On a drone's power board, six M5 studs stand in a row at 14 mm pitch, alternately plus and minus at 52 V. Each rises from a brass block 10 mm square and 3 mm high, and clamps a ring lug 1.2 mm thick and at most 12 mm wide, for 10 or 25 mm² cable. The part must keep neighbouring lugs apart and stop them turning while their nuts are tightened. Measured from the middle of the row, the board's own M3 screws lie 49 mm to each side and 2 mm inboard; they can hold the part too. All cables leave outboard, square to the row, and the board ends 18 mm outboard of the studs and 53.5 mm to each side. The bay is vented and can be damp, from −20 to 45 °C, and a loose lug may arc. 8000 are needed a year.

Lugs need a wall on both sides and an open way out for the cable, which gives a comb: seven cross walls at 14 mm pitch, joined by a back wall 8 mm inboard of the studs. Walls 1.5 mm thick leave 12.5 mm between them, so the 10 mm blocks clear by 1.25 mm a side and the widest lugs by 0.25 mm. They stand 10 mm high, 5.8 mm above the top of the lug, and reach 14 mm outboard, inside the board's edge.

I injection mould it in flame-retardant PBT with 30% glass. It insulates, takes up little water and does not feed a fire if a lug arcs. All walls have 1° of draft and draw straight up.

Two feet 2 mm thick sit under the board's existing screws, with tapered holes 3.5 mm across at the top, so the comb needs no fastener of its own.

The model, in build123d:

```python
"""Terminal comb. Walls between the cable lugs on one side of the power board, which also keep them from turning.

The origin is the middle of the board, on its top face. x runs outboard, with the row of studs at x = 48; y runs along the row and z up.
"""

import math
from build123d import *

ADD = Mode.ADD
CUT = Mode.SUBTRACT
UP, DOWN = (0, 0, 1), (0, 0, -1)
QUARTERS = [(1, -1), (-1, -1), (-1, 1), (1, 1)]  # signs of x and y at the four corners
DRAFT = 1.5


def sin(degrees):
    return math.sin(math.radians(degrees))


def cos(degrees):
    return math.cos(math.radians(degrees))


def tan(degrees):
    return math.tan(math.radians(degrees))


def corners(x, y):
    return [(sx * x, sy * y) for sx, sy in QUARTERS]


HUB_BOARD_SCREWS = corners(46, 49)
STUD_X = 48
STUD_PITCH = 14
STUD_YS = [(k - 2.5) * STUD_PITCH for k in range(6)]
COMB_WALL, COMB_H, COMB_FOOT = 1.5, 10, 2


def bosses(points, d, z0, z1, draft=DRAFT, mode=ADD):
    """Round bosses or cored holes, d across at z0 and narrowing toward z1."""
    height, way = abs(z1 - z0), UP if z1 > z0 else DOWN
    planes = [Plane((x, y, z0), z_dir=way) for x, y in points]
    add([Solid.make_cone(d / 2, d / 2 - height * tan(draft), height, p) if draft else Solid.make_cylinder(d / 2, height, p) for p in planes], mode=mode)


def pads(points, size, radius, z0, z1, draft=DRAFT, mode=ADD, turn=0):
    """Rounded blocks or pockets, of that size at z0 and narrowing toward z1."""
    with BuildSketch(mode=Mode.PRIVATE) as plan:
        RectangleRounded(*size, radius) if radius else Rectangle(*size)
    planes = [Plane((x, y, z0), (cos(turn), sin(turn), 0), UP if z1 > z0 else DOWN) for x, y in points]
    extrude([plane * plan.face() for plane in planes], abs(z1 - z0), taper=draft, mode=mode)


def row(count, pitch, y=0, x=0):
    return [(x + (k - (count - 1) / 2) * pitch, y) for k in range(count)]


back, depth = STUD_X - 8, 22
feet = [at for at in HUB_BOARD_SCREWS if at[0] > 0]
with BuildPart() as part:
    pads([(back, 0)], (COMB_WALL, len(STUD_YS) * STUD_PITCH + COMB_WALL), 0, 0, COMB_H, 1)
    pads([(back + depth / 2, y) for y, _ in row(len(STUD_YS) + 1, STUD_PITCH)], (depth, COMB_WALL), 0, 0, COMB_H, 1)
    pads([(x, y - math.copysign(1.5, y)) for x, y in feet], (10, 11), 0.6, 0, COMB_FOOT, 1)
    bosses(feet, 3.5, COMB_FOOT, 0, 3, CUT)

result = part.part
```
